Design the stop that ends the swing of a hinged robot chassis at 3.5 degrees either way, two per robot and 800 a year. It is fixed in a 16 mm bore through the front half's beam, 10 mm thick and within reach from its far face, 189.7 mm from the hinge. From that beam's near face, the rear half's beam begins 3 mm away, is 10 mm thick and can float 3 mm either way; its slot is 26 mm wide, with round ends centred 10.6 mm to each side of the middle position. If a wheel pair hangs free under load, each stop takes 7 kN.

At 3.5 degrees the stop has moved 189.7 x 0.061 = 11.6 mm, 1 mm past the centre of the slot's round end. A head of 24 mm in the 26 mm slot meets the end exactly there, and it lies on a nearly matching curve instead of a line.

The head is 16 long. It covers the 3 mm gap, the 10 mm beam and the 3 mm of float away from the front beam. The shank is 15.92 by 9 mm, 1 short of the front beam's thickness, so an M8 screw with a washer from the far side draws the head's shoulder hard against the beam.

With the rear beam floated out, the load acts 11 mm from the shoulder. The drilled shank has a section modulus of 371 mm³, so it sees 7000 x 11 / 371 = 208 MPa even without the shoulder's help. Quenched and tempered 42CrMo4 bears that well. The pin is turned from bar, tapped and blackened.

CAD program (build123d, mm):

```python
"""Stop pin. A screw draws its shoulder against the front beam."""

from build123d import *

EDGE = 0.5  # lead-in chamfer
PLATE_T = 10
STOP_HEAD = (24, 16)
STOP_TAP = 15
PIN_D = 16
PIN_PLAY = 0.08


def polygon(points, radius=0):
    with BuildSketch() as s:
        Polygon(*points, align=None)
        if radius:
            fillet(s.vertices(), radius)
    return Sketch([f if f.normal_at().Z > 0 else -f for f in s.faces()])


def turned(profile):
    """A solid of revolution about z, from (diameter, z) corners."""
    with BuildPart() as p:
        with BuildSketch(Plane.XZ):
            add(polygon([(d / 2, z) for d, z in profile]))
        revolve(axis=Axis.Z)
    return p.part


def drilled(spots, d, z0, z1, core=None):
    """Cuts blind holes from z0 to z1 that end in the drill's point; a tapped one runs on at its core size."""
    way, core = (1 if z1 > z0 else -1), core or d
    end = z1 + way * (2 * (d - core) + 1 if core < d else 0)
    steps = [(core, z1), (core, end)] if core < d else []
    with Locations(*spots):
        add(turned([(0, z0), (d, z0), (d, z1), *steps, (0, end + way * 0.3 * core)]), mode=Mode.SUBTRACT)


d, (head, head_t), length = PIN_D - PIN_PLAY, STOP_HEAD, PLATE_T - 1
with BuildPart() as p:
    add(turned([(0, head_t), (head - 2 * EDGE, head_t), (head, head_t - EDGE), (head, 0), (d, 0), (d, 1 - length), (d - 2, -length), (0, -length)]))
    drilled([(0, 0)], 8, -length, STOP_TAP - length, 6.8)

result = p.part
```
